Top plate of a welded food-plant cabinet with a robot arm on it. It keeps water out; the arm stands on a separate disc that passes through it.

Requirements, from the cabinet's vertical axis (x, y):
- Covers eight walls: 584 mm across flats, corner faces 140 mm wide. The walls end under the plate and are joined to it watertight.
- Arm disc: 149 mm across, at the centre. It carries a 2 mm O-ring in a groove 2.7 mm wide, centred 2.3 mm below the plate's top. The disc drops in from above with its ring on.
- An 11 mm cable rises near (0, −200) under a cover. The cover's seal is an oblong 40 x 76 mm round (0, −198).
- The cover's M3 screws are at x = ±24, y = −162 and −234, and reach 3 mm into the plate.
- A hose fitting with a 36 mm spigot is welded on, tight all round, at (−160, 0).
- Hands and cloths pass over the rim daily.
- Fifty a year are needed.

This is a flat piece with holes, so it is laser-cut from 316 sheet and welded to the walls. A laser leaves ridges across the cut edge, which would let water past the O-ring, so the arm disc's bore is cut 1 mm small and milled to size before welding. Its chamfer and the round of the rim are milled in the same setting.

The O-ring sets the thickness. At 4 mm, less a 0.6 mm lead-in chamfer, the bore has a 3.4 mm land centred on the ring. A 3 mm sheet would leave 2.4 mm, less than the 2.7 mm groove. The bore is 149.4 mm, 0.4 mm over the disc, and the chamfer lets the ring enter without being cut.

The outline follows the walls, with 4 mm corner radii. The upper rim is rounded by 3 mm for hands and cloths, which leaves 1 mm of square edge at the weld.

The cable hole is 30 mm and stays inside the cover's seal. The cable can lie on its edges and would chafe on sharp ones, so both are broken by 0.5 mm. A double-sided chamfer cutter does this from above, in the same setting as the bore. The hose fitting has a 36.4 mm hole. The four M3 holes are tapped straight through the plate. They lie outside the cover's seal, so their screws need thread sealant.

The part in CadQuery (millimetres):

```python
"""Deck."""

import cadquery as cq

FOOT_D = 149
CABINET = 584
CORNER = 99
SHEET = 2
DECK_T = 4
DECK_EDGE = 3
HALF, FLAT = CABINET / 2, CABINET / 2 - CORNER
PLATE_PLAY = 0.4
DECK_LEAD_IN = 0.6
CABLE_HOLE = (30, -200)
CABLE_EDGE = 0.5
COWL_SCREWS = [(x, y) for x in (-24, 24) for y in (-162, -234)]
TAIL_X = -160
TAIL_SPIGOT = 36
PLAN = [(-FLAT, HALF), (-HALF, FLAT), (-HALF, -FLAT), (-FLAT, -HALF), (FLAT, -HALF), (HALF, -FLAT), (HALF, FLAT), (FLAT, HALF)]
DECK_HOLE = FOOT_D + PLATE_PLAY


def deck_blank():
    blank = cq.Workplane("XY").polyline(PLAN).close().extrude(DECK_T)
    return blank.edges("|Z").fillet(2 * SHEET).faces(">Z").edges().fillet(DECK_EDGE)


deck = (
    deck_blank()
    .faces(">Z")
    .workplane(origin=(0, 0, 0))
    .pushPoints([(0, 0)])
    .hole(DECK_HOLE)
    .pushPoints([(0, CABLE_HOLE[1])])
    .hole(CABLE_HOLE[0])
    .pushPoints([(TAIL_X, 0)])
    .hole(TAIL_SPIGOT + 0.4)
)
deck = deck.faces(">Z").edges("%CIRCLE").edges(cq.selectors.RadiusNthSelector(-1)).chamfer(DECK_LEAD_IN)  # for the arm disc's O-ring
deck = deck.edges("%CIRCLE").filter(lambda edge: abs(edge.radius() - CABLE_HOLE[0] / 2) < 0.01).chamfer(CABLE_EDGE)  # above and below, where the cable can lie
deck = deck.faces(">Z").workplane(origin=(0, 0, 0)).pushPoints(COWL_SCREWS).hole(3)

result = deck
```
